A robot's forearm is an iron casting that turns ±200° at up to 385°/s in a housing full of gear oil, and its surface is no track for a seal lip; this part gives the lip one. It sits on the forearm's 80.01 mm journal between a shoulder at zero and the inner ring of a crossed roller bearing (80 mm bore, about 98 mm across that ring) at 18 mm, and passes on the roughly 72 kN with which the ring is clamped. The seal is 90 × 110 × 8 with its lip between 11.8 and 14.2 mm, and it is already in its housing when the forearm is pushed through, bearing end first; a fixed ring of 93 mm bore surrounds the part, and 1,500 are needed a year.

A lip needs a hard, smooth surface without spiral marks. I turn the ring from 100Cr6 tube, harden it, grind the bore and both end faces, and plunge-grind the track so that no lead pumps oil out. The end faces are ground parallel within 0.01 mm, because the bearing's inner ring is clamped against one of them and would take on its warp from hardening.

The bore is 79.97 mm, 0.04 mm under the journal, so the ring is shrunk on. The hoop stress is at most 0.04 / 80 × 210,000 = 105 MPa. Sealant under it closes the path along the journal.

The track is 89.96 mm across and cylindrical up to 14.5 mm, just past the lip. From there a cone drops 2 mm in radius over the last 3.5 mm, which opens the lip as the forearm enters.

That cone leaves an end face from 81 to 86 mm, 654 mm². The clamping force puts 72,000 / 654 = 110 MPa on it.

CAD program (CadQuery, mm):

```python
"""Root seal ring."""

import cadquery as cq

PRESS = 0.03  # comes off the bore of a ring that is shrunk on
SLIP = 0.04  # comes off a pilot
LEAD_IN = 0.5
SEAL_LEAD = 2  # ISO 6194: the cone that leads a journal into a lip seal, across

bearing_bore = 80  # crossed roller bearing RB8016, 80 x 120 x 16
seal_bore, seal_width = 90, 8  # shaft seal 90 x 110 x 8 FKM
level = 18
ring_from = 4

lead = level - ring_from - 3 - 0.9 * seal_width - 0.3
outside = (seal_bore - SLIP) / 2
inside = (bearing_bore - PRESS) / 2

# The profile of the turned piece, with a lead-in at each square corner
profile = [
    (inside + LEAD_IN, 0),
    (outside - LEAD_IN, 0),
    (outside, LEAD_IN),
    (outside, level - lead),
    (outside - SEAL_LEAD, level),
    (inside + LEAD_IN, level),
    (inside, level - LEAD_IN),
    (inside, LEAD_IN),
]

result = cq.Workplane("XZ").polyline(profile).close().revolve(360, (0, 0, 0), (0, 1, 0))
```
